- Hinge pin for the base of a large hydraulic cylinder on a demolition arm. Three per machine, 36 a year.
- The fork has two 25 mm lugs, 74 mm apart inside and 124 mm over the outside, bored 50 mm.
- Between them turns the cylinder's eye, with a bronze bush 50 mm in bore and 70 mm long.
- A collar 25 mm thick is welded outside one lug, bored 50 mm. An M10 bolt crosses it at mid-thickness and must keep the pin from turning or walking out.
- Load 238 kN in work, 309 kN at peak, across the pin.
- Grease must reach the middle of the bush from the end away from the collar, through an M10 nipple that doesn't stand proud.
- Dust, water and hammering.

Bending decides the material. With the load spread over the 70 mm bush and carried at the middles of the lugs, the moment is 119 kN × (49.5 − 17.5) mm = 3.8 kN m. On a 50 mm pin that is about 310 MPa, and 405 MPa at peak. Quenched and tempered 42CrMo4 bears that; plain S355 would yield.

The pin is turned to 49.9 mm, a 0.1 mm running fit, and is 149 mm long, flush with lug and collar. A 10.5 mm cross hole, 12.5 mm from one end, takes the locking bolt, outside the loaded length.

At the other end a pocket 22 mm wide and 11 mm deep sinks the nipple. An axial drilling runs from it to a 4 mm outlet 62 mm in, the middle of the fork. Tapers 3 mm long on both ends help the pin through the bores in line.

The model, in CadQuery:

```python
"""Pin 50x124."""

import cadquery as cq

PIN_PLAY = 0.1  # running fit, off the pin
LEAD_IN = 1
COLLAR_T = 25
CROSS_HOLE = 10.5
GREASE_THREAD, GREASE_WAY, NIPPLE_ROOM, NIPPLE_SINK = 10, 4, 22, 11
PITCH = {4: 0.7, 5: 0.8, 6: 1, 8: 1.25, 10: 1.5, 12: 1.75, 16: 2, 20: 2.5}  # ISO 261 coarse


def disc(diameter, depth):
    return cq.Workplane("XY").circle(diameter / 2).extrude(depth)


def pin_shaft(size, length, outlet):
    """The nipple is sunk in one end, and the grease comes out as near to outlet as a drill reaches."""
    r, way = (size - PIN_PLAY) / 2, min(outlet + 5, 108)
    return (
        cq.Workplane("XZ")
        .polyline([(0, 0), (r - LEAD_IN, 0), (r, 3), (r, length - 3), (r - LEAD_IN, length), (0, length)])
        .close()
        .revolve(360, (0, 0, 0), (0, 1, 0))
        .cut(disc(NIPPLE_ROOM, NIPPLE_SINK))
        .cut(disc(GREASE_THREAD, NIPPLE_SINK + 12))
        .cut(disc(GREASE_THREAD - PITCH[GREASE_THREAD], way))
        .cut(cq.Workplane("YZ").center(0, way - 5).circle(GREASE_WAY / 2).extrude(size))
    )


size = 50
grip = 124

cross_hole = (
    cq.Workplane("YZ")
    .center(0, grip + COLLAR_T / 2)
    .circle(CROSS_HOLE / 2)
    .extrude(size, both=True)
)

result = pin_shaft(size, grip + COLLAR_T, grip // 2).cut(cross_hole)
```
